A thumb-operated catch has to hold an electrical box's cover shut, snap in by itself when the cover is pushed closed, and take a padlock with a 7 mm shackle. It comes out through a slot in the cover, 20 long in the direction of travel and 4.4 wide, and slides on two fixed rivets with 8 mm shoulders that leave 3 mm under their heads, 40 apart, centred on the slot and 24 below the cover's outer face. A spring 10 across and 8.2 in the bore, 22 long as fitted, pushes it shut with about 12 N; the spring lies centred on the slot, 20 below the rivets and 9.5 off the sliding face, and since another lock lets the cover rise 0.9 mm, the catch must re-engage from there too. It works indoors, and we need 2,000 a year.

Sliding on two rivets calls for a flat plate, and the spring seat for one bend. Both come from 2.5 mm S235, laser-cut, bent and zinc plated.

- **Head.** It is round, 9 mm in radius, so the slot's edge pushes it aside as the cover closes. It then hooks 3 mm over the cover.
- **Lift.** The hook sits 1.5 mm above the cover. That exceeds the 0.9 mm rise, so the latch catches again if pressed then.
- **Travel.** Two slots, 12.6 long, give 4.6 mm on the 8 mm shoulders and stop the latch both ways. Slid back, the whole head lies within the 20 mm slot.
- **Padlock.** An 8 mm hole through the head starts level with the hook's underside, so a shackle blocks the head from passing the cover.
- **Spring.** A lug folded up 20 mm below the rivets takes the spring's push. A tongue on it, 5.5 wide, enters the spring's bore.

The part in CadQuery (millimetres):

```python
"""Latch. It slides on two rivets; the hook points to +x, and the head takes a padlock.
With the latch shut, the origin is midway between the rivets, on the sliding face; the cover's outer face is at y = 24."""

import cadquery as cq

PLATE, PLATE_R = 2.5, 2  # the sheet's thickness, and the inside radius of its bend
PLAY = 0.25
SHOULDER_D = 8
PIVOT_HOLE = SHOULDER_D + PLAY
RETURN_L = 22
TONGUE_W = 5.5
TONGUE_L = 7
SLOT_L = 20
LATCH_HEAD_R, LATCH_RISE, LATCH_HOOK, PADLOCK_D = 9, 12, 3, 8
LATCH_ARM = 24
LATCH_TAIL = 20
LATCH_SLIDE = 4.5
LATCH_GUIDE = 40
LATCH_LUG_W, LATCH_LUG_H, LATCH_SPRING_Z, LATCH_PLAY = 14, 14, 9.5, 0.8
LATCH_LIFT = 1.5  # more than the other lock lets the cover rise, so that the latch always catches again


def span(x0, x1, y0, y1):
    """The corners of a rectangle."""
    return [(x0, y0), (x1, y0), (x1, y1), (x0, y1)]


LATCH_RIVETS = [(-LATCH_GUIDE / 2, 0), (LATCH_GUIDE / 2, 0)]

neck, tip, hook = SLOT_L / 2 - LATCH_PLAY, SLOT_L / 2 + LATCH_HOOK, LATCH_ARM + LATCH_LIFT
back, crown, seat = tip - 2 * LATCH_HEAD_R, LATCH_ARM + LATCH_RISE - LATCH_HEAD_R, RETURN_L / 2
outside, inside = -LATCH_TAIL - PLATE / 2, -LATCH_TAIL + PLATE / 2

# The folded sheet
sheet = (
    cq.Workplane("YZ")
    .polyline([(50, 0), (outside, 0), (outside, LATCH_LUG_H), (inside, LATCH_LUG_H), (inside, PLATE), (50, PLATE)])
    .close()
    .extrude(40, both=True)
    .edges(cq.selectors.NearestToPointSelector((0, outside, 0)))
    .fillet(PLATE_R + PLATE)
    .edges(cq.selectors.NearestToPointSelector((0, inside, PLATE)))
    .fillet(PLATE_R)
)

# The outline: head, lug and guide plate
head = (
    cq.Workplane("XY")
    .moveTo(back, crown)
    .lineTo(back, 0)
    .lineTo(neck, 0)
    .lineTo(neck, hook)
    .lineTo(tip, hook)
    .lineTo(tip, crown)
    .threePointArc((tip - LATCH_HEAD_R, crown + LATCH_HEAD_R), (back, crown))
    .close()
    .extrude(LATCH_LUG_H)
)
lug = cq.Workplane("XY").polyline(span(seat, seat + LATCH_LUG_W, -30, 0)).close().extrude(LATCH_LUG_H)
guide = (
    cq.Workplane("XY")
    .box(LATCH_GUIDE + LATCH_SLIDE + 18, 18, LATCH_LUG_H, centered=(True, True, False))
    .edges("|Z")
    .fillet(4)
    .translate((LATCH_SLIDE / 2, 0, 0))
)
padlock = (
    cq.Workplane("XY")
    .center(tip - LATCH_HEAD_R, hook + PADLOCK_D / 2)
    .circle(PADLOCK_D / 2)
    .extrude(LATCH_LUG_H)
)
slots = (
    cq.Workplane("XY", origin=(LATCH_SLIDE / 2, 0, 0))
    .pushPoints(LATCH_RIVETS)
    .slot2D(SHOULDER_D + LATCH_SLIDE + 0.1, PIVOT_HOLE)
    .extrude(LATCH_LUG_H)
)
outline = head.union(lug).union(guide).cut(padlock).cut(slots)

# The tongue for the spring
tongue = (
    cq.Workplane("XY")
    .box(TONGUE_L, PLATE, TONGUE_W)
    .translate((seat - TONGUE_L / 2, -LATCH_TAIL, LATCH_SPRING_Z))
)

result = sheet.intersect(outline).union(tongue)
```
